Two million relays a year need a cover that shows whether the armature has pulled in, takes a 50 N thumb push on top and helps to keep 8 mm of insulation between magnet and contacts, at -40 to +70 °C. Heights count from its rim and x from its centre: the base inside is 26.8 x 10.2 mm at height 1, closing 0.5° a side, with its floor's underside there, corners to land on at 3.8 mm (coil end) and 8.9 mm (contact end), and a 0.8 mm barrier at x 2.2 to 3.0 up to 21.5. The open armature's top face must stop at x -11.3, height 23.5, sloping 5°; at x -4.5 that face lies at 22.9, and the armature leaves its bearing if it lifts 1.2 mm. Contact plates begin at x 4.95 and parts reach up to 23.6; outside there is room for 29.6 x 13 x 25.7 mm.

To be seen through and pressed on, the cover is moulded in clear polycarbonate with 1.05 mm walls and 0.5° draft, 29 x 12.4 x 25 mm outside.

Everything inside but the catches hangs along the pull. Filled corners run down to the base's landings and carry the push: about 0.4 mm² each, so 50/(4 x 0.4) = 31 MPa. A deep cross rib beside the barrier reaches down to 16.6 mm and overlaps it by 4.9 mm, which lengthens the path over the top. A short rib ends at 23.3 mm, about 0.35 mm above the open armature, so a shock can't lift it off its bearing.

A 1 mm pad, sloped 5°, is the armature's rest stop; plastic doesn't hold it magnetically. Two 3 mm noses catch under the floor by 0.2 mm, shallow enough to strip from the mould. The gate's scar sits in a dish below the top face.

CAD program (CadQuery, mm):

```python
"""Cover."""

from math import radians, tan
import cadquery as cq

LENGTH, WIDTH, HEIGHT, EDGE_R, DRAFT = 29, 12.4, 25, 0.4, 0.5
SKIN, DEEP_RIB_T = 1.05, 1.2
POST = 0.9  # filled inside corners, which land on the base
SHORT_RIB_T, SHORT_RIB_X, SHORT_RIB_Z, DEEP_RIB_X, DEEP_RIB_Z = 0.7, -4.5, 23.3, 3.8, 16.6
DISH_D, DISH_DEPTH, LENS_D, LENS_H, GATE_D, GATE_H = 3.7, 0.25, 4.2, 0.4, 0.9, 0.2
VENT_AT, VENT_D, VENT_DEPTH = (12.9, 4.5), 1.5, 0.2
REST_D, REST_ARM = 1, 9.6  # the armature rests on a pad under the top, so far from its hinge; to an iron stop it would cling
CATCH_X, CATCH_L, CATCH_H = 1.2, 3, 0.25  # a nose inside each long wall snaps under the base until the sealant has cured
RIM_Z = 3.8
BLOCK_Z = 8.9
PLAY = 0.05
FLOOR_Z = 1
IRON = 1.2
HINGE_X = -1.8
HINGE_Z = 21.5
STROKE = 5
CORNER_R = 0.3
SLOPE = tan(radians(DRAFT))


def drafted(x0, x1, width, z0, z1):
    """A block that has these sizes at z0 and narrows toward z1."""
    plane = cq.Plane(((x0 + x1) / 2, 0, z0), (1, 0, 0), (0, 0, z1 - z0))
    return cq.Workplane(plane).rect(x1 - x0, width).extrude(abs(z1 - z0), taper=DRAFT)


def room(z):
    """Half length and half width inside the cover at that height."""
    return LENGTH / 2 - SKIN - z * SLOPE, WIDTH / 2 - SKIN - z * SLOPE


def catches():
    wall = room(FLOOR_Z)[1]
    return (
        cq.Workplane("YZ", origin=(CATCH_X, 0, 0))
        .polyline([(wall + PLAY, 0), (wall + PLAY, FLOOR_Z + PLAY), (wall - CATCH_H, FLOOR_Z - CATCH_H)])
        .close()
        .extrude(CATCH_L / 2, both=True)
        .mirror("XZ", union=True)
    )


def cone(r0, r1, height, x=0, y=0, z=0):
    """An upright cone with radius r0 at its foot and r1 at its top."""
    return cq.Solid.makeCone(r0, r1, height, cq.Vector(x, y, z))


ceiling = HEIGHT - SKIN

# snaps over the base and is bonded by the sealant
cover = drafted(-LENGTH / 2, LENGTH / 2, WIDTH, 0, HEIGHT).edges("not <Z").fillet(EDGE_R)
x, y = room(0)
cover = cover.cut(drafted(-x, x, 2 * y, 0, ceiling).edges(">Z").fillet(CORNER_R))

# corner posts: squares on their corners, cut off within the walls
x, y = room(ceiling)
out = SKIN / 2
flat = POST - out
profile = [(-POST, 0), (0, -POST), (out, -flat), (out, flat), (flat, out), (-flat, out)]
for side, foot in (-1, RIM_Z), (1, BLOCK_Z):
    for end in (-1, 1):
        post = (
            cq.Workplane(cq.Plane((0, 0, ceiling), (1, 0, 0), (0, 0, -1)))
            .polyline([(side * (x + dx), end * (y + dy)) for dx, dy in profile])
            .close()
            .extrude(ceiling - foot, taper=DRAFT)
        )
        cover = cover.union(post)

# shock stop, insulating rib
for rib_x, t, foot in (SHORT_RIB_X, SHORT_RIB_T, SHORT_RIB_Z), (DEEP_RIB_X, DEEP_RIB_T, DEEP_RIB_Z):
    cover = cover.union(drafted(rib_x - t / 2, rib_x + t / 2, 2 * y + SKIN, ceiling, foot))
cover = cover.union(catches())

# rest pad, flat on the open armature
armature = cq.Location(cq.Vector(HINGE_X, 0, HINGE_Z)) * cq.Location(
    cq.Vector(0, 0, 0), cq.Vector(0, 1, 0), STROKE
)
pad = cone(REST_D / 2, REST_D / 2 + CORNER_R, SKIN, x=-REST_ARM, z=IRON)
cover = cover.union(cq.Workplane(obj=pad.moved(armature)))

# the wall follows the gate's dish
cover = (
    cover.union(cone(DISH_D / 2, LENS_D / 2, LENS_H, z=ceiling - LENS_H))
    .cut(cone(DISH_D / 2 - DISH_DEPTH / 2, DISH_D / 2, DISH_DEPTH, z=HEIGHT - DISH_DEPTH))
    .union(cone(GATE_D, GATE_D / 2, GATE_H, z=HEIGHT - DISH_DEPTH))
)

# vent seat, moulded shut
cover = cover.cut(cone(VENT_D / 2 - VENT_DEPTH / 2, VENT_D / 2, VENT_DEPTH, *VENT_AT, HEIGHT - VENT_DEPTH))

result = cover
```
